On each side of a trolley, an arm that supports the top of the golf bag hangs on a 22 mm cross tube. Your part joins the two, 4,000 a year. Use x from the trolley's middle, y from the tube's axis toward the bag, and z along the bag.

It must turn 65° about the tube, stop at both ends and stay where it is put. A screw head, 9.5 mm across, stands out of the tube at x 44.5, 32.5° from y toward the bag's top, and can serve as the stop; your part turns that way from its place in use. A fixed washer faces it at x 55.8, and a wave washer, 0.6 mm fitted, presses inward with 120 N.

The arm's root is 23.5 mm wide along z, has a wave washer beside it, 0.5 mm fitted, and pivots on an M4 screw at x 47, y 31. A flat shoulder on it lies 9.5 mm beyond the pivot. The arm folds 30° inward and must stop at both ends. In use the bag pushes 62 N toward the tube and 64 N outward, at x 95, y 82. Expect rain and sun.

The bag's push acts 48 mm outside the pivot and 51 mm beyond it, 62 × 48 + 64 × 51 = 6.2 N m, and something must stop the arm there. The clamp's two ears do it: their flat outer corners meet the arm's shoulder about 6.2 mm from the pivot. That is 1.0 kN on about 41 mm², or 25 MPa, which PA6-GF30 carries. The ears slope away inward, so the arm can fold until it meets the inner corner at 30°.

The body is a 31 mm ring round the tube, 16.4 mm wide, with ears 5.1 mm thick and 24.4 mm apart. A slot in the ring takes the screw head. Its ends limit the turn to 65°. It is open on the inner side, so the clamp slides on past the head, and its closed side rests on the head against the wave washer's push. Friction from that push holds the angle.

The ring is moulded along the tube's axis, with one slide for the pivot hole.

CAD program (build123d, mm):

```python
"""Wing clamp."""

import math
from functools import cache
from build123d import *

DRAFT, FINE_DRAFT = 1.0, 0.6
TUBE_D = 22
CRADLE_RAISED = 65
CLAMP_X = 47
CLAMP_SCREW_X = 44.5
WING_ROOT_Y = 31
WING_FOLD = 30
SHOULDER_Y = 9.5
FORK_INNER = 12.2
FORK_OUTER = 17.3
CLAMP_HALF, CLAMP_R = 8.2, 15.5


def polar(r, angle, about=(0, 0)):
    return about[0] + r * math.cos(math.radians(angle)), about[1] + r * math.sin(math.radians(angle))


def lean(height, draft=DRAFT):
    """How far a drafted wall moves over its height."""
    return abs(height) * math.tan(math.radians(draft))


def outline(corners, grow=0.0, z=0.0):
    """The lines and arcs through corners (x, y) or (x, y, radius), grown outward, at height z."""
    points = [Vector(c[0], c[1], z) for c in corners]
    hand = math.copysign(1, sum(a.X * b.Y - a.Y * b.X for a, b in zip(points, points[1:] + points[:1])))
    bends = []
    for k, p in enumerate(points):
        a, b = (p - points[k - 1]).normalized(), (points[(k + 1) % len(points)] - p).normalized()
        out_a, out_b = Vector(a.Y, -a.X) * hand, Vector(b.Y, -b.X) * hand
        p = p + (out_a + out_b) * (grow / (1 + out_a.dot(out_b)))
        if len(corners[k]) < 3 or not corners[k][2]:
            bends.append((p,))
            continue
        r, half = max(corners[k][2] + grow * math.copysign(1, a.cross(b).Z * hand), 0.2), math.radians(a.get_angle(b)) / 2
        bends.append((p - a * r * math.tan(half), p + (b - a).normalized() * r * (1 / math.cos(half) - 1), p + b * r * math.tan(half)))
    edges = []
    for bend, after in zip(bends, bends[1:] + bends[:1]):
        if len(bend) == 3:
            edges.append(Edge.make_three_point_arc(*bend))
        edges.append(Edge.make_line(bend[-1], after[0]))
    return edges


def flank(a, b):
    """The flat or conical face between an outline's edge and the same edge on the next level."""
    if a.geom_type == GeomType.LINE:
        return Face(Wire.make_polygon([a @ 0, a @ 1, b @ 1, b @ 0]))
    if abs(Vector(a.arc_center - b.arc_center).cross(Vector(0, 0, 1))) > 1e-5:
        return Face.make_surface_from_curves(a, b)
    return Face.revolve(Edge.make_line(a @ 0, b @ 0), math.degrees(a.length / a.radius), Axis(a.arc_center, (a @ 0 - a.arc_center).cross(a % 0)))


def stack(corners, levels, plane=Plane.XY):
    """An outline carried straight from level to level (z, grow)."""
    rims = [outline(corners, grow, z) for z, grow in levels]
    sides = [flank(a, b) for low, high in zip(rims, rims[1:]) for a, b in zip(low, high)]
    return plane * Solid(Shell([Face(Wire(rims[0])), *sides, Face(Wire(rims[-1]))]))


def prism(corners, z0, z1, draft=DRAFT, grow=0.0, plane=Plane.XY):
    """An outline at z0, drawn to z1 and narrowing by the draft."""
    return stack(corners, [(z0, grow), (z1, grow - lean(z1 - z0, draft))], plane)


def post(at, d, z0, z1, draft=DRAFT, plane=Plane.XY):
    """A round boss or core pin of diameter d at z0, narrowing toward z1."""
    foot = Plane((at[0], at[1], z0), x_dir=(1, 0, 0), z_dir=(0, 0, math.copysign(1, z1 - z0)))
    high = abs(z1 - z0)
    return plane * (Solid.make_cone(d / 2, d / 2 - lean(high, draft), high, foot) if draft else Solid.make_cylinder(d / 2, high, foot))


def pin(at, d, z0, z1, plane=Plane.XY):
    return post(at, d, z0, z1, 0, plane)


def box(x0, x1, y0, y1, r=0):
    return [(x0, y0, r), (x1, y0, r), (x1, y1, r), (x0, y1, r)]


SIDE_VIEW = Plane.YZ


@cache
def make_wing_clamp():
    """It turns on the handle tube as far as the head of the tube's screw lets it; the corners of its ears stop the wing."""
    x0, x1, top, fold = CLAMP_X - CLAMP_HALF, CLAMP_X + CLAMP_HALF, WING_ROOT_Y + SHOULDER_Y, math.radians(WING_FOLD)
    heel = WING_ROOT_Y + (SHOULDER_Y - CLAMP_HALF * math.sin(fold)) / math.cos(fold)
    taper, flank_line = lean(CLAMP_HALF, FINE_DRAFT), [(-CLAMP_R, CLAMP_R, CLAMP_R - 1), (9, CLAMP_R, 10), (20, FORK_OUTER, 10), (top + 1, FORK_OUTER, 0)]
    with BuildPart() as clamp:
        add(prism([*flank_line, *((y, -z, r) for y, z, r in reversed(flank_line))], x1, x0, FINE_DRAFT, taper, SIDE_VIEW))
        add(prism([(x0, -20), (x1, -20), (x1, top), (x1 - 4, top), (x0, heel)], -20, 20, 0), mode=Mode.INTERSECT)
        add(prism(box(6, 50, -FORK_INNER, FORK_INNER), x0, x1, FINE_DRAFT, taper, SIDE_VIEW) - post((0, 0), 2 * CLAMP_R, x1, x0, plane=SIDE_VIEW), mode=Mode.SUBTRACT)
        add(post((0, 0), TUBE_D + 0.45, x0, x1, FINE_DRAFT, SIDE_VIEW), mode=Mode.SUBTRACT)
        add(prism([(0, 0), polar(20, -CRADLE_RAISED / 2), polar(20, CRADLE_RAISED / 2)], x0, CLAMP_SCREW_X + 4.8, FINE_DRAFT, 4.85, SIDE_VIEW) & post((0, 0), 2 * CLAMP_R + 1, x0, x1, plane=SIDE_VIEW), mode=Mode.SUBTRACT)
        add(pin((CLAMP_X, WING_ROOT_Y), 4.2, -20, 20), mode=Mode.SUBTRACT)
    return clamp.part


result = make_wing_clamp()
```
